- A white trim that looks like a hose laid round the back of a toy robot's blue helmet, from cheek to cheek.
- Datum: the helmet's side seam and mid-plane, at 260.5 mm above the sole.
- Helmet: smooth and rounded. 2.5 mm below the datum its half width is 18.8 mm and it reaches 20 mm behind the seam; 5.5 mm above, 20.3 and 21.6 mm. It is widest at the seam.
- The trim should hide that seam at both sides. It goes on from behind, before the head is closed.
- Two head screws stand at datum height, 13.6 mm left and right, in wells of 4.6 mm. A screwdriver must reach them afterwards.
- Sound slots begin 7.9 mm above the datum and stay open.
- The ear fins turn by hand on pivots at the seam, 15.5 mm above the datum. Their inner faces, 21.9 mm from the mid-plane, sweep over the trim's ends. On each cheek a jaw hose ends about 9.4 mm in front of the seam.
- No load but picking fingers. 60,000 a year.

A trim that slides on from behind can't grip a helmet that is widest at the seam. So I give its inside the helmet's own shape behind the seam, and straight, slightly opening flanks in front of it. The ends reach 8.4 mm past the seam and hide it, with about 1.6 mm of wall at mid-height, which thins to about 0.5 mm at the upper edge and 0.8 mm at the lower. They stop about 1 mm short of the jaw hose, and the ear fins pass them with only about 0.15 mm to spare.

White ABS, injection moulded, needs no paint. The core has the helmet's shape, grown by 0.04 mm for the cement, and the piece leaves the mould the same way as it goes onto the head.

The band is 8.4 mm high, which keeps it below the sound slots. Its rounded back stands about 3.7 mm proud in the middle and up to about 4 mm toward the screw holes, so it reads as a hose. Two grooves, about 1.3 mm wide at the floor and 1.6 mm at the mouth, mark its joints.

Round holes in line with the screw wells let the driver through, so the head can still be opened with the trim cemented on.

CAD program (CadQuery, mm):

```python
"""Nape hose.

X runs across the head from the mid-plane, Y up from the robot's sole, Z to the back from the trim's front ends.
The brief's datum lies at Y = 260.5, and the helmet's seam at Z = 8.4.
"""

import math
import cadquery as cq


def slope(degrees):
    return math.tan(math.radians(degrees))


def flipped(points):
    return [(-p[0], *p[1:]) for p in points]


def both(points):
    """The right half of an outline or a set of corners, completed by its mirror image."""
    return list(points) + [p for p in flipped(points)[::-1] if p[0]]


def box(x0, x1, y0, y1):
    return [(x0, y0), (x1, y0), (x1, y1), (x0, y1)]


DRAFT = 1.0  # outer faces, degrees
BOSS_DRAFT = 0.6  # bosses, wells and ribs
SHUT_OFF = 3  # the flanks in front of the seam open by so many degrees
CEMENT = 0.04  # bond line under a cemented trim
SMALL = (2.2, 6.5, 1.7, 2.4, 4.6, 4.4)
SEAT = 1.5  # plastic under a screw's head
SPIGOT = 1.0  # a boss enters the opposite tube so far and locates the halves
FLUSH = -SPIGOT  # where a boss meets its tube if the tube ends on the parting
HELMET = [(243, 8, 9), (250, 16.6, 18), (258, 18.8, 20), (266, 20.3, 21.6), (274, 21.1, 22.2), (282, 20.4, 21),
          (290, 16.4, 16.4), (296, 8.5, 8.5)]  # height, half width, rear
NAPE = [(256, 19.6, 21.6), (258, 21.1, 23.4), (260.5, 21.7, 24.2), (263, 21.6, 24), (265, 21.2, 22.9)]  # height, half width, rear
NAPE_REACH = 8.4  # its ends come so far in front of the seam
HEAD_SCREWS = [(13.6, 260.5, FLUSH), (-13.6, 260.5, FLUSH)]


def inset(outline, by):
    """A polygon with its sides moved inward."""
    points = [cq.Vector(*p) for p in outline]
    hand = math.copysign(1, sum(a.cross(b).z for a, b in zip(points, points[1:] + points[:1])))
    moved = []
    for a, b, c in zip(points[-1:] + points[:-1], points, points[1:] + points[:1]):
        m, n = (cq.Vector(0, 0, hand).cross(v).normalized() for v in (b - a, c - b))
        moved.append((b + (m + n) * (by / (1 + m.dot(n)))).toTuple()[:2])
    return moved


def bounded(polygons):
    """The body inside flat faces."""
    faces = [cq.Face.makeFromWires(cq.Wire.makePolygon([cq.Vector(*p) for p in corners], close=True)) for corners in polygons]
    return cq.Solid.makeSolid(cq.Shell.makeShell(faces))


def pad(outline, z0, z1, draft, true_at):
    """A drafted extrusion that narrows from z0 toward z1 and has the outline's size at true_at."""
    way = math.copysign(slope(draft), z1 - z0)
    foot, top = ([(*p, z) for p in inset(outline, (z - true_at) * way)] for z in (z0, z1))
    sides = [(foot[k - 1], foot[k], top[k], top[k - 1]) for k in range(len(foot))]
    return cq.Workplane(obj=bounded([foot, top] + sides))


def flowing(rows, fullness, g=0):
    """A smooth body along Y. Rows are (y, half width, depth); fullness 0.55 is elliptic, 0.9 nearly square."""
    sections = []
    for k, (y, w, depth) in enumerate(rows):
        before, after = rows[max(k - 1, 0)], rows[min(k + 1, len(rows) - 1)]
        steep = [math.hypot(1, (after[i] - before[i]) / (after[0] - before[0])) for i in (1, 2)]
        w, depth = w + g * steep[0], depth + g * steep[1]
        lean = 1.5 * slope(DRAFT) * steep[0]
        right = [(0, y, depth), (w * fullness, y, depth), (w - lean * depth * fullness, y, depth * fullness), (w + lean * 2, y, -2)]
        left = flipped(right)[::-1]
        sections.append(cq.Wire.assembleEdges([
            cq.Edge.makeBezier([cq.Vector(*p) for p in left]),
            cq.Edge.makeBezier([cq.Vector(*p) for p in right]),
            cq.Edge.makeLine(cq.Vector(*right[-1]), cq.Vector(*left[0])),
        ]))
    return cq.Workplane(obj=cq.Solid.makeLoft(sections))


def well(joint, top=60):
    """The core pin for a screw's head. A screw joint is (x, y, meet):
    its boss and its tube meet so far inside the half with the boss."""
    x, y, meet = joint
    tip, r = SEAT - meet, SMALL[4] / 2
    height = top - tip
    return cq.Workplane(obj=cq.Solid.makeCone(r, r + height * slope(BOSS_DRAFT), height, cq.Vector(x, y, tip), cq.Vector(0, 0, 1)))


def nape_seat():
    """The helmet's back, and the way past its widest line."""
    return [flowing(HELMET, 0.66, CEMENT),
            pad(both([(18.3, 255), (19.6, 260.5), (20.6, 266)]), -NAPE_REACH - 1, 0.3, SHUT_OFF, 0)]


low, high = NAPE[0][0] + 0.3, NAPE[-1][0] - 0.3
rise = 40
ends = (
    cq.Workplane("YZ")
    .polyline([(low, 0), (high, 0), (high - rise * slope(DRAFT), rise), (low + rise * slope(DRAFT), rise)])
    .close()
    .extrude(30, both=True)
)
hose = flowing([(y, w, depth + NAPE_REACH) for y, w, depth in NAPE], 0.78).intersect(ends)

for x in (-6.5, 6.5):
    hose = hose.cut(pad(box(x - 0.6, x + 0.6, 255, 266), 35, NAPE[2][2] + NAPE_REACH - 1.2, 10, 31))

for tool in nape_seat() + [well(j) for j in HEAD_SCREWS]:
    hose = hose.cut(tool.translate((0, 0, NAPE_REACH)))

result = hose
```
